This plate joins the spindle, motor and supports of a 5,000 rpm candy spinner. One per machine, 1,200 a year.

Datum: spindle axis, x towards the motor; mm.

- Spindle 17 thick passes through.
- Spindle sleeve on top: four M4 on radius 57.5, at 45°.
- Motor below, 125 away: pilot 25, four M4 on a 47.14 square, screwed from above. Its 48 mm pulley and the belt run above the plate, 1:1; the belt needs 5 mm of adjustment. Motor 1.2 kg, peak 0.6 N m.
- Two rails, 30 wide, run below along x at y ±60; M6 bolts at x ±60.
- M4 screws: belt guard (112, ±47.5), brush cover below (±46, ±20), earth (-65, 10). M3: brush holder below (24, ±15).

Room: x -90 to 190, y ±85. Drips of sugar water are possible.

Flatness and threads matter here more than strength. A 6 mm plate of 6061 gives M4 screws one and a half diameters of thread, so only the rail bolts need nuts. It is laser-cut, then drilled and tapped.

The plate is 250 x 150 mm with 10 mm corners. Its long sides lie on both rails over their full width, so the motor is carried between two supports rather than on an overhang.

The motor is turned by 45°. Its screws then lie on the belt's centre line and outside both runs, where a key reaches them; set square, two would sit under the belt. The pilot opening and the four screw holes are slots, drawn out by 5 mm along x, so sliding the motor tensions the belt.

The spindle's hole is 25.2 mm, which leaves 4 mm all round the turning shaft.

CAD program (build123d, mm):

```python
"""Spinner plate."""

import math
from build123d import *

BELT_PLAY = 5  # slots this much longer than wide tension the belt
PLATE_X, PLATE_W, PLATE_T, RAIL_BOLTS, MOTOR_X = (-75, 175), 150, 6, 120, 125
SLEEVE_SCREW_R = 57.5
SPINNER_EARTH = (-65, 10)
GUARD_SCREWS = [(112, -47.5), (112, 47.5)]
MOTOR_SCREWS = [(x * 47.14 / math.sqrt(2), y * 47.14 / math.sqrt(2)) for x, y in ((1, 0), (0, 1), (-1, 0), (0, -1))]  # NEMA 23, turned so that a key passes pulley and belt
BRUSH_SCREWS = [(24, -15), (24, 15)]
BRUSH_COVER_SCREWS = (92, 40)
CLEAR = {3: 3.4, 4: 4.5, 5: 5.5, 6: 6.6, 8: 9}


def polar(r, angle):
    return r * math.cos(math.radians(angle)), r * math.sin(math.radians(angle))


def circle_of(r, count, first=45):
    return [polar(r, first + 360 * k / count) for k in range(count)]


def corners(w, h, middle=(0, 0)):
    return [(middle[0] + i * w / 2, middle[1] + j * h / 2) for i in (-1, 1) for j in (-1, 1)]


def shifted(spots, by):
    return [(x + by[0], y + by[1]) for x, y in spots]


def outline(points):
    """A face through points; a third number rounds that corner."""
    spots, turns = [Vector(*p[:2]) for p in points], []
    for k, point in enumerate(points):
        here, radius = spots[k], point[2] if len(point) > 2 else 0
        u, v = (spots[k - 1] - here).normalized(), (spots[(k + 1) % len(spots)] - here).normalized()
        half = math.radians(u.get_angle(v)) / 2
        turns.append([here + u * (radius / math.tan(half)), here + (u + v).normalized() * (radius / math.sin(half) - radius), here + v * (radius / math.tan(half))] if radius else [here])
    arcs = [Edge.make_three_point_arc(*turn) for turn in turns if len(turn) == 3]
    lines = [Edge.make_line(a[-1], b[0]) for a, b in zip(turns, turns[1:] + turns[:1]) if (a[-1] - b[0]).length > 1e-6]
    return Face(Wire(arcs + lines))


def pad(plane, section, length, mode=Mode.ADD):
    """Extrudes a section along its plane's normal."""
    with BuildSketch(plane) as sketch:
        add(section)
    extrude(sketch.sketch, length, mode=mode)


def rounds(plane, spots, d, length, mode=Mode.ADD, taper=0):
    with BuildSketch(plane) as sketch:
        with Locations(*spots):
            Circle(d / 2)
    extrude(sketch.sketch, length, taper=taper, mode=mode)


def holes(plane, spots, d, depth):
    """Holes from a plane into the metal behind it."""
    rounds(plane, spots, d, -depth, Mode.SUBTRACT)


def slots(plane, spots, d, depth, angle=0):
    """Holes that are drawn out at an angle to the plane's x."""
    with BuildSketch(plane) as sketch:
        with Locations(*spots):
            SlotCenterToCenter(BELT_PLAY, d, rotation=angle)
    extrude(sketch.sketch, -depth, mode=Mode.SUBTRACT)


def oblong(x, y, r=0):
    """A rectangle over the spans x and y."""
    return outline([(x[0], y[0], r), (x[1], y[0], r), (x[1], y[1], r), (x[0], y[1], r)])


with BuildPart() as plate:
    pad(Plane.XY, oblong(PLATE_X, (-PLATE_W / 2, PLATE_W / 2), 10), -PLATE_T)
    holes(Plane.XY, [(0, 0)], 25.2, PLATE_T)
    slots(Plane.XY, [(MOTOR_X, 0)], 25.4, PLATE_T)
    holes(Plane.XY, corners(RAIL_BOLTS, RAIL_BOLTS), CLEAR[6], PLATE_T)
    slots(Plane.XY, shifted(MOTOR_SCREWS, (MOTOR_X, 0)), CLEAR[4], PLATE_T)
    holes(Plane.XY, circle_of(SLEEVE_SCREW_R, 4) + GUARD_SCREWS + corners(*BRUSH_COVER_SCREWS) + [SPINNER_EARTH], 4, PLATE_T)
    holes(Plane.XY, BRUSH_SCREWS, 3, PLATE_T)

result = plate.part
```
